- Keeps a rocking hub away from the side plate of its box, in a walking trainer for children.
- Sits on a fixed 20 mm axle, between the plate's inner face and the nearest ball bearing, 5 mm away.
- The bearing's inner ring stands still and is 27 mm across its shoulder. The seal beside it starts at 27.4 mm and turns with the outer ring and the hub; nothing may touch it.
- Axial load: 500 N at the very most, if a full foot load came sideways.
- Slipped on by hand in assembly, before the plate goes on.
- Dry, closed box; 600 a year.

Only the inner ring may be touched, so the outside is 26 mm: 0.5 mm inside that ring's shoulder all round, and 0.7 mm clear of the turning seal. The bore is 20.1, which slides on to the axle by hand.

Length is the full 5 mm gap. Both ends have 0.4 mm chamfers inside and out, so a burr can't hold the ring off its seat. The flat that remains is about 155 mm², and 500 N presses on it with only 3 MPa.

Strength therefore doesn't choose the material. Free-cutting steel turns quickly from bar, with bore, faces and chamfers on one machine. A zinc finish is enough in a dry box.

The part in FreeCAD (millimetres):

```python
"""Axle spacer."""

import FreeCAD as App
import Part
from FreeCAD import Vector

HUB_GAP = 5
BEARING = (20, 42, 12)


def turned(points):
    """A round piece from half its section (radius, z)."""
    outline = [Vector(r, 0, z) for r, z in points]
    half = Part.Face(Part.makePolygon(outline + outline[:1]))
    return half.revolve(Vector(0, 0, 0), Vector(0, 0, 1), 360)


def sleeve(d, bore, length, lead=0.4):
    r, b = d / 2, bore / 2
    return turned([(b + lead, 0), (r - lead, 0), (r, lead), (r, length - lead), (r - lead, length), (b + lead, length), (b, length - lead), (b, lead)])


spacer = sleeve(26, BEARING[0] + 0.1, HUB_GAP)

result = spacer
Part.show(result)
```
